- Backbone of a prosthetic hand; it also guides one 0.6 mm cord from digit to digit.
- Datum: middle of the wrist end's width, level with the knuckles' axes; x to the fingers, y to the thumb, z out of the back.
- Cord at z = -0.8. Available: twelve 3 x 8 x 4 bearings on 3 x 10 pins, and a fixed 6 mm friction post.
- Knuckles (x, y, fan): 103.9, 30.8, 5°; 104, 9, 0°; 103.9, -13.3, -5°; 97.9, -33.5, -14°. Finger tails: 13.5 wide, back to 25 mm behind the knuckle, z -5 to 0.4.
- Thumb pin: 3 mm, through (49.4, 35.6, 2.5), in the palm's plane at 155° from x. The thumb swings 90° and needs both stops. A torsion spring round the pin, 13.4 mm outside, opens it.
- Drive bracket: 40 wide, x 0 to 10.5, foot at z = -3.
- Circuit board: 50 x 38, centred at (36.5, -1.5), removed from the palm side. It has notches 2.6 mm deep round the bearings at (48.3, 21.2) and (65.2, -16.2).
- A plate on z = 0.4 holds the pins' upper ends.
- A lid 1.8 mm thick covers the board, on three M2 screws. A block is held to the wrist end by two 2 mm screws at y = ±12, z = -4.8.
- Peak load: 155 N on a bearing.
- 20 a year.

This piece has features on both faces and round the thumb, and only 20 are needed, so I have it laser-sintered in PA12 and ream the pin seats afterwards.

The cord runs in a track 1.4 mm wide with its floor at z = -1.7. Where the cord runs, each bearing's well leaves a 0.3 mm gap, half the cord's thickness, so a slack cord can't slip past the wheel. The pins reach down to z = -6.4. About half of 155 N on 3 x 3.6 mm is 7 MPa, which PA12 bears. A smaller hole goes on through the floor, so a punch can drive each pin out.

Under the drive bracket the floor is 5 mm thick. The board hangs from four bridges across the edges of an open window and comes out toward the palm. Two lugs of 5 mm radius hold the thumb's pin. A raised stop meets the open thumb, and two ledges meet the closed one.

The model, in CadQuery:

```python
"""Palm frame."""

import math
import cadquery as cq

PILOT = 1.6
CLEAR_2 = 2.2
SINK_2 = 4.48
PRINT_PLAY = 0.25
INSERT_2 = 3
BONE_W = 13.5
BONE_BACK = 7
BONE_PAD = -7.5
BONE_H = BONE_BACK - BONE_PAD
JOINT_RANGE = 90
AXLE_D = 2
BIG_AXLE_D = 3
PIN_PLAY = 0.05
DOWEL_PLAY = 0.1
RUN_PLAY = 0.05
SEAT_STOCK = 0.05  # the pins' seats in palm, keeper plate and finger roots stand as sintered; the reamer takes this off the diameter
RUNNERS = {"Joint pulley": (AXLE_D, 6), "Knuckle pulley": (BIG_AXLE_D, 8), "Guide roller": (AXLE_D, 7), "End roller": (AXLE_D, 6)}  # bore, outside
RUNNER_Y = 2.4
RUNNER_HUB = 0.8
POCKET_W = 3.7
ROOT_ROLLER, ROLLER_Z = 13.15, -4.1
ROOT_L = 16
ROOT_CENTRE = 20.5
ROOT_TAB_L = 25
ROOT_TAB_R = 5.75
ROOT_SEAT = -5
ROOT_SCREWS, ROOT_DOWELS = [(-22, 0), (-20.5, 4.5), (-20.5, -4.5)], [(-18.3, 1.6), (-18.3, -1.6)]


def polar(r, angle):
    return r * math.cos(math.radians(angle)), r * math.sin(math.radians(angle))


def spot(plane, *point):
    """The x and y of a plane's point, seen from above."""
    return plane.toWorldCoords(point).toTuple()[:2]


FINGERS = {"index": (83.5, 29, 5), "middle": (83.5, 9, 0), "ring": (83.5, -11.5, -5), "little": (78, -28.5, -14)}  # root's centre, fan
KNUCKLES = {name: cq.Plane((x + polar(ROOT_CENTRE, fan)[0], y + polar(ROOT_CENTRE, fan)[1], 0), (*polar(1, fan), 0), (0, 0, 1))
            for name, (x, y, fan) in FINGERS.items()}
OUTER_SIDES = {"index": 1, "little": -1}
TENDON_D, TENDON_X, BASE_IDLER_Y = 0.6, 4, 13.5  # polyethylene braid
PITCH_R = {name: (d + TENDON_D) / 2 for name, (_, d) in RUNNERS.items()}
STRAND_Y = 2
TENDON_Z = ROLLER_Z + PITCH_R["End roller"]
IDLER_BORE, IDLER_D, IDLER_W = 3, 8, 4  # 693ZZ: 180 N at rest, against 155 N at the peak pull
IDLER_SHOULDER = IDLER_BORE + 2 * RUNNER_HUB
SHIM_T = 0.1
IDLER_PIN_Z, IDLER_PIN_L, IDLER_PIN_GRIP, PIN_LEDGE = -6.4, 10, 0.05, 0.5  # each pin stands in the palm and in the keeper plate
DRAG_D = 6
IDLER_R, DRAG_R = ((d + TENDON_D) / 2 for d in (IDLER_D, DRAG_D))
IDLER_SEAT = TENDON_Z - IDLER_W / 2
IDLER_PIN_SEAT, DRAG_SEAT, ROOT_DOWEL_SEAT = IDLER_BORE - IDLER_PIN_GRIP, DRAG_D + PIN_PLAY, AXLE_D + PIN_PLAY  # in the palm: pressed, knurled, glued
KEEP, TRACK_W, TRACK_FLOOR = 0.3, 1.4, -1.7  # a slack tendon stays in its covered track, and can't pass the gap round a wheel
PIVOT_ROOT_D = 6
PIVOT_R = (PIVOT_ROOT_D + TENDON_D) / 2
THUMB_AT, THUMB_FAN, THUMB_OPEN, THUMB_ROOT_L = (49.4, 35.6, TENDON_Z + PIVOT_R), 65, 23, 31
PIVOT = cq.Plane(THUMB_AT, (*polar(1, THUMB_FAN), 0), (*polar(1, THUMB_FAN + 90), 0))  # its y points down
THUMB_OFFSET = IDLER_R
FORK_W = IDLER_W + 2 * SHIM_T + RUN_PLAY
FORK_WALL = 0.95
FORKS = {-1: TENDON_Z + FORK_W + FORK_WALL, 1: TENDON_Z}  # each strand's side of the thumb, and its height
THUMB_TAIL_R = 5
THUMB_TOP = 9
THUMB_WAIST = (10, 14)
THUMB_BLEND = 3.5
BUSH_FLANGE = 0.4
LUG_R, LUGS, ARBOR_D, PIVOT_PIN_L = 5, [(-12, BONE_PAD - BUSH_FLANGE - PRINT_PLAY), (20, 23)], 9.6, 35
STOP_X, STOP_T, STOP_TO, WELL_X, WELL_FLOOR, SWEEP_TO = (1.5, 8.5), 3, -5, (-7.2, 12), 8.5, 12
LEDGE_H = 2.5  # the closed thumb's cheeks land on two ledges of the palm, so that its guide stays free to turn
PALM_FACE = -8
DECK = -3
WEB_PAD = -4
PALM_TOP = 0.4
WEB_X = 80.5
PALM_OUTLINE = [(0, -29.1, 9), (32, -35.3, 30), (76, -35.3, 10), (82.5, -36.5, 0), (89.5, -17, 0), (89.5, 36.6, 0), (71, 35.4, 6),
                (65, 38, 3), (41.8, 48.8, 3), (31.2, 51, 1), (26.2, 42.5, 6), (18.5, 35, 10), (0, 28, 9)]  # x, y, corner radius
WEB_OUTLINE = [(WEB_X, -25, 0), (98, -29, 0), (100, -17, 0), (102.5, -10, 0), (102.5, 28, 0), (WEB_X, 28, 0)]
WINDOW = [(11, -21.3, 1), (33, -21.3, 1), (33, -25, 1), (62, -25, 1), (62, 18.3, 1), (26, 18.3, 1), (26, 21, 1), (11, 21, 1)]
THUMB_NOTCH = [(-6, 0, 0), (20, 0, 0), (20, 11.4, 0), (-9.6, 11.4, 0), (-9.6, 5.6, 0), (-8, 2.6, 0)]  # round the thumb's root, fully across the palm
THUMB_IDLERS = [spot(PIVOT, -13.5, 0, z - side * IDLER_R) for side, z in FORKS.items()]
LEAD_WHEELS = {"index": [(38.3, -IDLER_R), (29, IDLER_R)], "middle": [(30.5, DRAG_R), (34.5, IDLER_R)], "ring": [(29, IDLER_R), (38.3, IDLER_R)],
               "little": [(28, IDLER_R), (34, IDLER_R)]}
LEADS = [(*spot(KNUCKLES[name], -back, side * (STRAND_Y + r)), r) for name, pair in LEAD_WHEELS.items() for side, (back, r) in zip((1, -1), pair)]
DRAG_AT = LEADS[2][:2]
IDLER_RUNS = [[(TENDON_X + IDLER_R, 24.6, -IDLER_R), (*THUMB_IDLERS[0], IDLER_R)], [(*THUMB_IDLERS[1], IDLER_R), LEADS[0]], LEADS[1:3], LEADS[3:5], LEADS[5:7],
              [LEADS[7], (37.5, -29, -IDLER_R), (TENDON_X + IDLER_R, -24.5, -IDLER_R)]]  # the wheels between one digit and the next
IDLERS = [(x, y) for run in IDLER_RUNS for x, y, r in run if abs(r) == IDLER_R]
RUN_ENDS = [(TENDON_X, BASE_IDLER_Y), *(spot(PIVOT, 0, 0, z) for z in FORKS.values()),
            *(spot(at, -ROOT_ROLLER, y) for at in KNUCKLES.values() for y in (STRAND_Y, -STRAND_Y)), (TENDON_X, -BASE_IDLER_Y)]
BULGE_D, BULGE_L, BULGES = 12, 2, [(48.3, 21.2), (65.2, -16.2), IDLERS[-2]]  # three idlers reach into the window
PALM_MOUTHS = [(THUMB_IDLERS[0], THUMB_FAN, 7.5, 5), (THUMB_IDLERS[1], THUMB_FAN, 7.5, 5), (IDLERS[8], -47, 7.5, 5.4),
               (IDLERS[7], -32, 4.6, 3.8), (IDLERS[9], -90, 4.6, 6)]  # well, way, length, width
BAY_MOUTH_X = (5.8, 12)
BAY_X, BAY_Y, OPENING_X = 11, 20.25, 64.5  # the drives' bay; they go in past the keeper plate, and their brakes reach over it
LID_T, LID_PLAY, LID_EAR, LID_HOLE, LID_SCREWS = 1.8, PRINT_PLAY, 3.2, 5.5, [(65.2, -7), (27, -24.5), (31, 21.5)]
VENT_CENTRE = (37, -1.5)
BOARD_CENTRE, BOARD_SIZE, BOARD_Z, BOARD_T = (36.5, -1.5), (50, 38), -2.5, 1.2
BOARD_SCREWS = [(58.5, 14.5), (33, 14.5), (38, -17.5), (14.5, -17.5)]
BRIDGE_W, BRIDGE_TOP = 5.5, 2  # the board hangs under four bridges, and comes out through the window
WEB_SCREWS = [(97, 19.5), (97, -1.8), (94.7, -22.5), (84.5, 19), (84.5, -1.2)]
DECK_SCREWS = [(67.5, 33), (56.5, -32), (45, -28), (19, -25.3), (25, 32.5)]
PALM_DOWELS = [spot(at, *p) for at in KNUCKLES.values() for p in ROOT_DOWELS]
BRACKET_X = 6.5
BRACKET_T = 4
BRACKET_FEET = [(BRACKET_X + BRACKET_T / 2, 17), (BRACKET_X + BRACKET_T / 2, -17), (3.2, 0)]
BLOCK_PALM_SCREWS = [(12, -4.8), (-12, -4.8)]
BLOCK_PILOT_L = 9


def level(z, plane="XY"):
    return cq.Workplane(plane).workplane(offset=z)


def outline(base, corners):
    """A polygon through (x, y, corner radius)."""
    plan = None
    for before, (x, y, radius), after in zip(corners[-1:] + corners[:-1], corners, corners[1:] + corners[:1]):
        corner = cq.Vector(x, y)
        back = (cq.Vector(*before[:2]) - corner).normalized()
        ahead = (cq.Vector(*after[:2]) - corner).normalized()
        half = back.getAngle(ahead) / 2
        start = corner + back * (radius / math.tan(half))
        plan = plan.lineTo(start.x, start.y) if plan else base.moveTo(start.x, start.y)
        if radius:
            middle = corner + (back + ahead).normalized() * (radius / math.sin(half) - radius)
            end = corner + ahead * (radius / math.tan(half))
            plan = plan.threePointArc((middle.x, middle.y), (end.x, end.y))
    return plan.close()


def block(x, y, z, plane="XY"):
    """The box between three pairs of limits."""
    corner = cq.Workplane(plane).transformed(offset=(min(x), min(y), min(z)))
    return corner.box(*(abs(b - a) for a, b in (x, y, z)), centered=False)


def pegs(points, radius, z, height):
    """Upright cylinders."""
    return level(z).pushPoints(points).circle(radius).extrude(height)


def drills(points, radius):
    """Upright cylinders, long enough to go through all."""
    return pegs(points, radius, -BONE_H, 2 * BONE_H)


def weave(wheels):
    """A taut cord's way round wheels (u, v, radius: positive where it turns left, 0 at a point): on each, its (u, v, du, dv)."""
    heads = [math.atan2(b[1] - a[1], b[0] - a[0]) - math.asin((b[2] - a[2]) / math.dist(a[:2], b[:2])) for a, b in zip(wheels, wheels[1:])]
    ways = []
    for (u, v, r), come, go in zip(wheels, heads[:1] + heads, heads + heads[-1:]):
        turn = math.copysign(1, r) * ((go - come) * math.copysign(1, r) % math.tau) if r else 0
        count = math.ceil(abs(turn) / 1.8)
        angles = [come + turn * k / max(count, 1) for k in range(count + 1)]
        ways.append([(u + r * math.sin(a), v - r * math.cos(a), math.cos(a), math.sin(a)) for a in angles])
    return ways


def root_plan(base, play, front):
    half, back = BONE_W / 2 + play, -ROOT_TAB_L - play
    return outline(base, [(back, -half, ROOT_TAB_R + play), (front, -half, 0), (front, half, 0), (back, half, ROOT_TAB_R + play)])


heel_x, heel_y = polar(THUMB_TAIL_R, -90 - THUMB_OPEN)
THUMB_HEEL = (heel_x, THUMB_OFFSET + heel_y)  # the flank from here lies on the stop of the open thumb


def thumb_plan(base):
    """The thumb's root, ahead of its round tail."""
    knee = THUMB_HEEL[0] + (THUMB_HEEL[1] + BONE_W / 2) / math.tan(math.radians(THUMB_OPEN))
    front, half, wide = THUMB_ROOT_L + 1, BONE_W / 2, THUMB_OFFSET + THUMB_TAIL_R
    return outline(base, [(*THUMB_HEEL, 0), (knee, -half, THUMB_BLEND), (front, -half, 0), (front, half, 0), (THUMB_WAIST[1], half, THUMB_BLEND),
                          (THUMB_WAIST[0], wide, THUMB_BLEND), (0, wide, 0)])


def palm_runs():
    """The tendon's ways across the palm: from a spool to the thumb, from digit to digit, and to the other spool."""
    return [weave([(*a, 0), *run, (*b, 0)]) for a, run, b in zip(RUN_ENDS[::2], IDLER_RUNS, RUN_ENDS[1::2])]


def track_plan(base, run):
    """Up the right side of the tendon's way, and back down the other, with round ends."""
    points = [point for on_wheel in run for point in on_wheel]
    points += [(u, v, -du, -dv) for u, v, du, dv in reversed(points)]
    border = [(u + dv * TRACK_W / 2, v - du * TRACK_W / 2, du, dv) for u, v, du, dv in points]
    plan = base.moveTo(*border[0][:2])
    for a, b in zip(border, border[1:] + border[:1]):
        if math.dist(a[2:], b[2:]) < 1e-6:
            plan = plan.lineTo(*b[:2])
        else:
            plan = plan.tangentArcPoint(b[:2], relative=False)
    return plan.close()


def bulges():
    return level(-BONE_H).pushPoints([(x + BULGE_L / 2, y) for x, y in BULGES]).slot2D(BULGE_L + BULGE_D, BULGE_D).extrude(2 * BONE_H)


def bay_mouths(top):
    """The first and the last idler's wells open into the drives' bay."""
    return block(BAY_MOUTH_X, (IDLERS[0][1], IDLERS[-1][1]), (DECK, top))


rim_x, rim_y = OPENING_X - PRINT_PLAY, BAY_Y - PRINT_PLAY
palm = outline(level(PALM_FACE), PALM_OUTLINE).extrude(PALM_TOP - PALM_FACE).faces("<Z").edges().chamfer(0.8)
palm = palm.union(outline(level(WEB_PAD), WEB_OUTLINE).extrude(PALM_TOP - WEB_PAD))
palm = palm.union(block((0, rim_x), (-rim_y, rim_y), (PALM_TOP, BRIDGE_TOP)))  # a rim pilots the keeper plate, and roofs the track under the motors
palm = palm.cut(block((0, BAY_X + 1), (-BAY_Y, BAY_Y), (DECK, BONE_H)))
palm = palm.cut(bay_mouths(PALM_TOP))
for name, at in KNUCKLES.items():  # a seat for each finger's root; the outer two lie open to the edge
    palm = palm.cut(root_plan(level(ROOT_SEAT, at), PRINT_PLAY, 5).extrude(BONE_H))
    palm = palm.cut(block((-ROOT_L, 5), (-BONE_W / 2 - PRINT_PLAY, BONE_W / 2 + PRINT_PLAY), (PALM_FACE, 0), at))
    palm = palm.cut(block((-ROOT_L - KEEP, 0), (-RUNNER_Y - POCKET_W / 2, RUNNER_Y + POCKET_W / 2), (PALM_FACE, 0), at))
    if side := OUTER_SIDES.get(name):
        palm = palm.cut(block((1 - ROOT_TAB_L, 0), (0, side * BONE_W), (ROOT_SEAT, BONE_H), at))
        palm = palm.cut(block((-ROOT_L, 0), (0, side * BONE_W), (PALM_FACE, 0), at))
palm = palm.cut(outline(level(0), WINDOW).extrude(BONE_H, both=True).cut(bulges()))
for x, y in BOARD_SCREWS:  # the board's bridges, from each of its screws into the window's side
    for share, start, end in ((1, PALM_FACE, PALM_TOP), (0.5, PALM_TOP, BRIDGE_TOP)):
        reach = share * (2.5 if y > 0 else -4)
        bridge = level(start).pushPoints([(x, y + reach)]).slot2D(2 * abs(reach) + BRIDGE_W, BRIDGE_W, 90).extrude(end - start)
        palm = palm.union(bridge)
board = level(PALM_FACE).pushPoints([BOARD_CENTRE]).rect(*[v + 2 * PRINT_PLAY for v in BOARD_SIZE]).extrude(BOARD_Z + BOARD_T - PALM_FACE)
palm = palm.cut(board.cut(bulges()))
palm = palm.cut(outline(level(PALM_FACE), WINDOW).extrude(LID_T))
for x, y in LID_SCREWS:
    way = math.degrees(math.atan2(VENT_CENTRE[1] - y, VENT_CENTRE[0] - x))
    inward = polar(LID_EAR, way)
    ear_w = 2 * LID_EAR + 2 * LID_PLAY
    palm = palm.cut(level(PALM_FACE).pushPoints([(x + inward[0], y + inward[1])]).slot2D(2 * LID_EAR + ear_w, ear_w, way).extrude(LID_T))

# the tendon's track, and a well, a shoulder and a pin's seat for each idler
for run in palm_runs():
    palm = palm.cut(track_plan(level(TRACK_FLOOR), run).extrude(PALM_TOP - TRACK_FLOOR))
for well, angle, length, width in PALM_MOUTHS:
    mouth = cq.Plane((*well, IDLER_SEAT - KEEP), (*polar(1, angle), 0), (0, 0, 1))
    palm = palm.cut(block((0, length), (-width / 2, width / 2), (0, BONE_H), mouth))
for idler in IDLERS:
    palm = palm.cut(pegs([idler], IDLER_D / 2 + KEEP, IDLER_SEAT - KEEP, BONE_H))
palm = palm.union(pegs(IDLERS, IDLER_SHOULDER / 2, IDLER_SEAT - KEEP, KEEP))
# the drag post's well, too narrow for one turn to ride over another, and the way out of it
drag_x, drag_y = DRAG_AT
well_r, way_y = DRAG_R + TRACK_W / 2, DRAG_R - TRACK_W / 2
palm = palm.cut(
    level(DECK)
    .moveTo(drag_x, drag_y - well_r)
    .lineTo(drag_x + DRAG_D, drag_y - well_r)
    .lineTo(drag_x + DRAG_D, drag_y - way_y)
    .lineTo(drag_x + math.sqrt(well_r**2 - way_y**2), drag_y - way_y)
    .threePointArc((drag_x, drag_y + well_r), (drag_x, drag_y - well_r))
    .close()
    .extrude(BONE_H)
)
for points, d in ((IDLERS, IDLER_PIN_SEAT), ([DRAG_AT], DRAG_SEAT)):
    palm = palm.cut(pegs(points, (d - SEAT_STOCK) / 2, IDLER_PIN_Z, IDLER_PIN_L))
    palm = palm.cut(drills(points, d / 2 - PIN_LEDGE))

# the thumb's notch, the spring's well, two lugs, the spring's arbor and the stops of the open and the closed thumb
arbor_end = THUMB_TOP + BUSH_FLANGE + DOWEL_PLAY
palm = palm.cut(outline(level(LUGS[0][1], PIVOT), THUMB_NOTCH).extrude(arbor_end - LUGS[0][1]))
palm = palm.cut(block(WELL_X, (0, WELL_FLOOR), (0, LUGS[1][0]), PIVOT))
palm = palm.cut(block(WELL_X, (0, BONE_H), (0, SWEEP_TO), PIVOT))  # the sweep of the spring's pin and leg
for start, end in LUGS:
    palm = palm.union(
        level(start, PIVOT)
        .moveTo(-LUG_R, 0)
        .threePointArc((0, -LUG_R), (LUG_R, 0))
        .lineTo(LUG_R, WELL_FLOOR)
        .lineTo(-LUG_R, WELL_FLOOR)
        .close()
        .extrude(end - start)
    )
palm = palm.union(level(arbor_end, PIVOT).circle(ARBOR_D / 2).extrude(LUGS[1][0] - arbor_end))
crown = [(x, -THUMB_TAIL_R - STOP_T, 1.5) for x in STOP_X]
for foot, end in ((WELL_FLOOR, LUGS[0][1]), (-THUMB_TAIL_R, STOP_TO)):
    palm = palm.union(outline(level(LUGS[0][0], PIVOT), crown + [(x, foot, 0) for x in STOP_X[::-1]]).extrude(end - LUGS[0][0]))
closed = cq.Workplane(PIVOT).transformed(rotate=(0, 0, THUMB_OPEN + JOINT_RANGE)).transformed(offset=(0, -THUMB_OFFSET, 0))
thumb = thumb_plan(closed).extrude(BONE_H, both=True)
ledge_x, ledge_y = min(x for x, *_ in THUMB_NOTCH), THUMB_AT[2] - PALM_FACE
for start, end in ((LUGS[0][1], FORKS[1] - FORK_W / 2 - PRINT_PLAY), (FORKS[-1] + FORK_W / 2, arbor_end)):
    palm = palm.union(block((ledge_x, ledge_x + LEDGE_H), (ledge_y - LEDGE_H, ledge_y), (start, end), PIVOT).cut(thumb))
palm = palm.cut(level(LUGS[0][0], PIVOT).circle(BIG_AXLE_D / 2).extrude(PIVOT_PIN_L))

palm = palm.cut(drills(PALM_DOWELS, (ROOT_DOWEL_SEAT - SEAT_STOCK) / 2))
root_screws = [spot(at, *p) for at in KNUCKLES.values() for p in ROOT_SCREWS]
palm = palm.cut(drills([*WEB_SCREWS, *DECK_SCREWS, *BOARD_SCREWS, *root_screws], INSERT_2 / 2))
palm = palm.cut(pegs(LID_SCREWS, INSERT_2 / 2, PALM_FACE, LID_HOLE))
underside = cq.Workplane(cq.Plane((0, 0, PALM_FACE), (1, 0, 0), (0, 0, -1)))  # its y is turned round
palm = palm.copyWorkplane(underside).pushPoints([(x, -y) for x, y in BRACKET_FEET]).cskHole(CLEAR_2, SINK_2, 90)
palm = palm.cut(cq.Workplane("YZ").pushPoints(BLOCK_PALM_SCREWS).circle(PILOT / 2).extrude(BLOCK_PILOT_L))

result = palm
```
